A robot hand's thumb plugs into this piece, which plugs into the palm frame. The datum is the middle of the shoulder where the thumb's cloth sleeve begins, X along the thumb and Z toward its back.
- Frame: edge at X -17, with a 9 mm seat, 9.5 mm deep, parallel to X and up to 5 mm off the thumb's axis. An M2.5 screw crosses the seat 6 mm in, 65° from Z toward -Y.
- Thumb root: a 9 x 5 mm tang, its long edges chamfered 1 mm, centred at Z -2.5, reaching back to X -8.5, with a dimple underneath at X -3.5 for an M2 dog screw.
- Air: one 3 mm hose runs through to a tail at Y 0, Z 3. Two more end here and go on as 1.5 mm tubes, leaving at Y ±5.2, Z 2.2.
- Sleeve hem: 15.6 mm inside, bound over 2.5 mm.
- Load: 8.5 N at the thumb tip, 104 mm ahead and 46 mm below.

It is in view and should look clear. Three a year.

Head and rod are one piece of polycarbonate, turned about the rod's axis, then milled, drilled and polished. One piece avoids a joint where the bending is nearly greatest. At the frame's edge, 8.5 N at 129 mm put about 16 MPa into the 8.95 mm rod, and a 0.8 mm fillet eases the corner.

The three hoses enter the rear face about 6 mm from its centre, and a central rod would leave no wall beside them. I set the rod 3.4 mm to one side and 1.5 mm down, which leaves at least 1.6 mm to the rod, and 0.8 mm to its fillet.

The through hose has a straight 3.2 mm hole. The other two are cemented in 3.1 mm sockets, 5 mm deep, with 1.6 mm holes beyond.

The tang gets a 9.1 x 5.1 mm slot, 12 mm deep, and a tapped M2 hole from below. In front, a 15.5 mm neck, 3.5 mm long, takes the hem. The head is twelve-sided, 17.8 mm across the flats.

CAD program (OpenSCAD, mm):

```openscad
// Thumb mount.

$fn = 96;
eps = 0.01;

LEAD = 0.3;  // lead-in chamfer
SLIP = 0.1;  // play of a seat that is pushed or cemented in
HOSE_D = 3;
FEED_D = 1.5;
HOSE_HOLE = 3.2;
ROD_D = 9;
ROD_SEAT = 9;
ROD_SCREW = 6;
ROD_FILLET = 0.8;
MOUNT_AF = 17.8;
MOUNT_FACETS = 12;
MOUNT_L = 12;
MOUNT_CHAMFER = 0.8;
NECK_D = 15.6;
NECK_L = 3.5;
DRIVE_Z = 3;
HOSE_SOCKET = 5;
// Each way's (y, z) at the rear and at the front
THUMB_WAYS = [
    [[-2.9, 5.3], [0, DRIVE_Z]],
    [[1.2, 5.9], [5.2, 2.2]],
    [[-5.6, 2.1], [-5.2, 2.2]]
];
THUMB_ROD = 5;
THUMB_AXIS = [3.4, -1.5];
THUMB_ROLL = -65;
BONE_W = 9;
TANG_Z = -2.5;
TANG_T = 5;
TANG_END = -8.5;
TANG_SCREW = -3.5;
SLOT_R = 1.3;

MOUNT_R = MOUNT_AF / 2 / cos(180 / MOUNT_FACETS) + SLIP;
end = -MOUNT_L - THUMB_ROD - ROD_SEAT;

function radial(angle) = [0, cos(angle), sin(angle)];

// A hole from a point along a direction, with a drill's point if asked for.
module bore(at, along, d, depth, pointed = false) {
    r = d / 2;
    translate(at)
        rotate([0, acos(along[2] / norm(along)), atan2(along[1], along[0])])
            if (pointed)
                rotate_extrude()
                    polygon([[0, 0], [r, 0], [r, depth], [0, depth + 0.6 * r]]);
            else
                cylinder(r = r, h = depth);
}

// A piece turned about the x axis, from its (x, radius) corners.
module turned(points) {
    rotate([0, 90, 0])
        rotate_extrude()
            polygon([for (p = points) [p[1], p[0]]]);
}

// What is turned about the rod's axis: the rod and the stock for the head
module rod_outside() {
    r = (ROD_D - SLIP / 2) / 2;
    head = ceil(norm(THUMB_AXIS) + MOUNT_R - SLIP);
    translate([0, THUMB_AXIS[0], THUMB_AXIS[1]])
        turned([
            [end, 0],
            [end, r - LEAD],
            [end + LEAD, r],
            for (i = [0 : 24])
                let (a = -90 + 90 * i / 24)
                    [-MOUNT_L - ROD_FILLET + ROD_FILLET * cos(a),
                     r + ROD_FILLET + ROD_FILLET * sin(a)],
            [-MOUNT_L, head],
            [NECK_L + 1, head],
            [NECK_L + 1, 0]
        ]);
}

module facets() {
    translate([end - 1, 0, 0])
        rotate([90, 0, 90])
            linear_extrude(NECK_L - end + 2)
                rotate(180 / MOUNT_FACETS)
                    circle(MOUNT_AF / 2 / cos(180 / MOUNT_FACETS), $fn = MOUNT_FACETS);
}

// The chamfered head and the neck that slips into its seat
module head_outside() {
    r = (NECK_D - SLIP) / 2;
    turned([
        [end - 1, 0],
        [end - 1, MOUNT_R],
        [-MOUNT_CHAMFER, MOUNT_R],
        [0, MOUNT_R - MOUNT_CHAMFER],
        [0, r],
        [NECK_L - LEAD, r],
        [NECK_L, r - 0.2],
        [NECK_L, 0]
    ]);
}

module slot_outline(grow = 0) {
    translate([0, TANG_Z])
        offset(r = SLOT_R + grow)
            square([BONE_W + SLIP - 2 * SLOT_R, TANG_T + SLIP - 2 * SLOT_R], center = true);
}

// The slot for the skeleton's tang, with its chamfered mouth
module tang_slot() {
    rotate([90, 0, 90]) {
        translate([0, 0, TANG_END])
            linear_extrude(NECK_L - TANG_END + eps)
                slot_outline();
        hull() {
            translate([0, 0, NECK_L - LEAD])
                linear_extrude(eps)
                    slot_outline();
            translate([0, 0, NECK_L])
                linear_extrude(eps)
                    slot_outline(LEAD);
        }
    }
}

// The first drive's hose passes right through; each other hose is cemented into a socket, and its feed tube into the hole beyond.
module hose_holes() {
    for (k = [0 : len(THUMB_WAYS) - 1]) {
        way = THUMB_WAYS[k];
        rear = [-MOUNT_L, way[0][0], way[0][1]];
        front = [NECK_L, way[1][0], way[1][1]];
        length = norm(front - rear);
        along = (front - rear) / length;
        if (k == 0) {
            bore(rear - along, along, HOSE_HOLE, length + 2);
        } else {
            bore(rear - along, along, HOSE_D + SLIP, HOSE_SOCKET + 1, pointed = true);
            bore(front + along, -along, FEED_D + SLIP, length - HOSE_SOCKET + 1);
        }
    }
}

// The rod's screw clocks the digit, and sits where the rod's bending has nearly run out
module screw_holes() {
    bore([TANG_SCREW, 0, -MOUNT_AF / 2 - eps], [0, 0, 1], 2,
         MOUNT_AF / 2 + TANG_Z - TANG_T / 2 + eps);
    rod_screw_way = radial(90 - THUMB_ROLL);
    bore([-MOUNT_L - THUMB_ROD - ROD_SCREW, THUMB_AXIS[0], THUMB_AXIS[1]] - rod_screw_way * ROD_D / 2,
         rod_screw_way, 2.5, ROD_D);
}

difference() {
    intersection() {
        rod_outside();
        facets();
        head_outside();
    }
    tang_slot();
    screw_holes();
    hose_holes();
}
```
